Our track robot hangs on two bars laid across a crossing. Design the jaw that grips the outer flank of the rail and draws the bar tight.

Measure from the corner of rail top and flank, x outward, z up. The bar lies on the rail top, 15 wide and 36 high. Its lower edge has notches at 10 mm pitch for a 6 x 30 mm hardened dowel, whose axis sits at z = 1. The dowel is held in your part. A bought gripping pad, 16 mm across and 7 thick with a 10 mm long M6 stud, bears on the flank at z = -22. A bought hand lever with an M8 stud, 63 mm long below its collar, presses on the bar's top with up to 5 kN and must close the jaw.

The jaw must rock on the bar to take up the gap between notches. It lives outdoors and is carried by hand. We need 80 a year.

The lever's push has to become a squeeze on the flank, so the jaw is a rocker about the dowel. The stud stands 30 mm inboard of the dowel and the pad 23 mm below it, so 5 kN gives 5 x 30 / 23 ≈ 6.5 kN at the pad.

I mill it from 31 mm 7075 plate. A window 15.4 wide and 66 high passes the 36 mm bar and leaves room to rock. That leaves two 7.8 mm cheeks. At the dowel they are about 33 mm deep and carry 6.5 kN x 23 mm = 150 N m, about 60 MPa in bending once the dowel's hole is taken off.

Above the finger both faces are sunk 2.5 mm to save weight, leaving a rib along the inner edge. The top is 52 mm above the bar, 11 mm below the lever's collar. The stud has 17 mm of thread, about two diameters, below an 18 mm clearance hole. The dowel hole is reamed for a press fit. The window's 5.2 mm corner radii suit a 10 mm cutter.

The part in CadQuery (millimetres):

```python
"""Outer jaw. The corner of rail top and flank lies at x = 462, z = 168; y = 0 is the middle of the bar."""

import cadquery as cq

PITCH = {3: 0.5, 4: 0.7, 5: 0.8, 6: 1, 8: 1.25, 10: 1.5, 12: 1.75}  # ISO metric coarse
CLEAR = {3: 3.4, 4: 4.5, 5: 5.5, 6: 6.6, 8: 9, 10: 11}  # ISO 273 medium
DOWEL_SEAT = {5: 4.97, 6: 5.97}  # reamed 0.03 under size, so that an m6 dowel, ISO 8734, presses in
RAIL_TOP = 168
WING_OUT = 462
BAR_H = 36
BAR_TIP = 665
BAR_TOP = RAIL_TOP + BAR_H
PAWL_D = 6
PAWL_Z = 169
VICE_T, WINDOW_W, WINDOW_Z, WINDOW_R = 31, 15.4, (155, 221), 5.2  # the window is higher than the bar, so that the jaw can rock about its dowel
PAD_H = 7
PAD_Z = 146
JAW_PIN_X, JAW_SCREW_X, JAW_TOP, FINGER_END = 480, 450, 256, 122
JAW_OUTLINE = [(432, 212, 8), (434, JAW_TOP, 3), (466, JAW_TOP, 3), (469, 234, 5.2), (487, 234, 5.2), (494, 247, 2), (525, 227, 2), (512, 204, 12), (503, 176, 20),
               (499, FINGER_END, 5), (WING_OUT + PAD_H, FINGER_END, 3), (WING_OUT + PAD_H, 171, 5.2), (447, 188, 12)]
JAW_RELIEF, JAW_RELIEF_DEPTH = [(428, 232), (439, 213, 8), (452, 193, 12), (468, 181, 8), (530, 181), (530, 260), (428, 260)], 2.5  # both faces are sunk above the finger and a rib


def outline(points):
    """A sketch through corners (u, v) or (u, v, radius)."""
    sketch = cq.Sketch().polygon([p[:2] for p in points + points[:1]])
    for p in points:
        if len(p) > 2:
            sketch = sketch.vertices(cq.selectors.NearestToPointSelector((p[0], p[1], 0))).fillet(p[2]).reset()
    return sketch


def prism(y, points, depth):
    """Extrudes an outline of x and z from y toward -y."""
    return cq.Workplane("XZ", origin=(0, y, 0)).placeSketch(outline(points)).extrude(depth)


def tap(body, plane, size, depth):
    """A blind thread; the core hole goes three pitches further."""
    pitch = PITCH[size]
    return body.copyWorkplane(plane).cboreHole(size - pitch, size, depth, depth + 3 * pitch)


jaw = prism(VICE_T / 2, JAW_OUTLINE, VICE_T)
for y in (VICE_T / 2, JAW_RELIEF_DEPTH - VICE_T / 2):
    jaw = jaw.cut(prism(y, JAW_RELIEF, JAW_RELIEF_DEPTH))

window = (
    cq.Workplane("YZ", origin=(0, 0, sum(WINDOW_Z) / 2))
    .rect(WINDOW_W, WINDOW_Z[1] - WINDOW_Z[0])
    .extrude(BAR_TIP)
    .edges("|X")
    .fillet(WINDOW_R)
)
jaw = jaw.cut(window)

# dowel, pad screw and jaw screw
jaw = jaw.copyWorkplane(cq.Workplane("XZ", origin=(JAW_PIN_X, -VICE_T / 2, PAWL_Z))).hole(DOWEL_SEAT[PAWL_D], VICE_T)
jaw = tap(jaw, cq.Workplane("ZY", origin=(WING_OUT + PAD_H, 0, PAD_Z)), 6, 12)
jaw = jaw.copyWorkplane(cq.Workplane("XY", origin=(JAW_SCREW_X, 0, JAW_TOP))).cboreHole(8, CLEAR[8], 18, JAW_TOP - BAR_TOP)

result = jaw
```
